The rear of a robot's base has an opening, 188 mm wide and 117 high, that needs a removable panel to carry all supply connections. Positions are from the panel's centre, seen from outside. The base has eight M5 threads round the opening, at ±100 across and ±30 and ±62 up, on a face about 220 mm wide and 148 high. A heavy-duty connector fits on the outside, with four M5 screws at ±55, ±32.5 and a body that needs 86 × 74 mm. An air union with an M16 × 1.5 body goes at 79, 0. Inside, a battery tray is held by two M4 screws at −74, ±37. Someone may pull the plug's cable with about 200 N. Enclosure is IP40. 800 a year.

The panel holds the threads for the parts on both its sides, which saves loose nuts. A 5 mm plate gives the M5 screws a full diameter of thread and the air union three turns. That thickness is also stiff enough for a pull on the plug, with screws on both sides of the opening.

S235 is laser cut with all its holes in one pass, then tapped and painted. No bend is needed.

The plate is 218 × 144 mm, so it covers the opening by 12 mm or more on every side and stays within the base's face. Eight plain 5.5 mm holes take the fixing screws. The rectangular cut-out has 3 mm corners, the plate itself 6 mm ones.

The part in CadQuery (millimetres):

```python
"""Connector plate."""

import cadquery as cq

CLEAR = {3: 3.4, 4: 4.5, 5: 5.5, 6: 6.6, 8: 9, 10: 11, 12: 13.5}
CORNERS = [(1, 1), (-1, 1), (-1, -1), (1, -1)]
PLATE_SCREWS = [(y, z) for y in (-100, 100) for z in (-62, -30, 30, 62)]
PLATE_THICK = 5
PLATE_SIZE = (218, 144)
CONNECTOR_CUT = (86, 74)
CONNECTOR_SCREWS, AIR_INLET, TRAY_CORNER = [(a * 55, b * 32.5) for a, b in CORNERS], (79, 0), -90
TRAY_FOOT_HOLES = [(16, y) for y in (-37, 37)]
PLATE_THREADS = [
    *[(u, v, 5) for u, v in CONNECTOR_SCREWS],
    *[(TRAY_CORNER + x, y, 4) for x, y in TRAY_FOOT_HOLES],
    (*AIR_INLET, 16),
]

connector_cut = (
    cq.Workplane("XY")
    .box(*CONNECTOR_CUT, PLATE_THICK, centered=(True, True, False))
    .edges("|Z")
    .fillet(3)
)

plate = (
    cq.Workplane("XY")
    .box(*PLATE_SIZE, PLATE_THICK, centered=(True, True, False))
    .edges("|Z")
    .fillet(6)
    .cut(connector_cut)
    .faces(">Z")
    .workplane(origin=(0, 0, 0))
    .pushPoints(PLATE_SCREWS)
    .hole(CLEAR[5])
)
for u, v, d in PLATE_THREADS:
    plate = plate.faces(">Z").workplane(origin=(0, 0, 0)).pushPoints([(u, v)]).hole(d)

result = plate
```
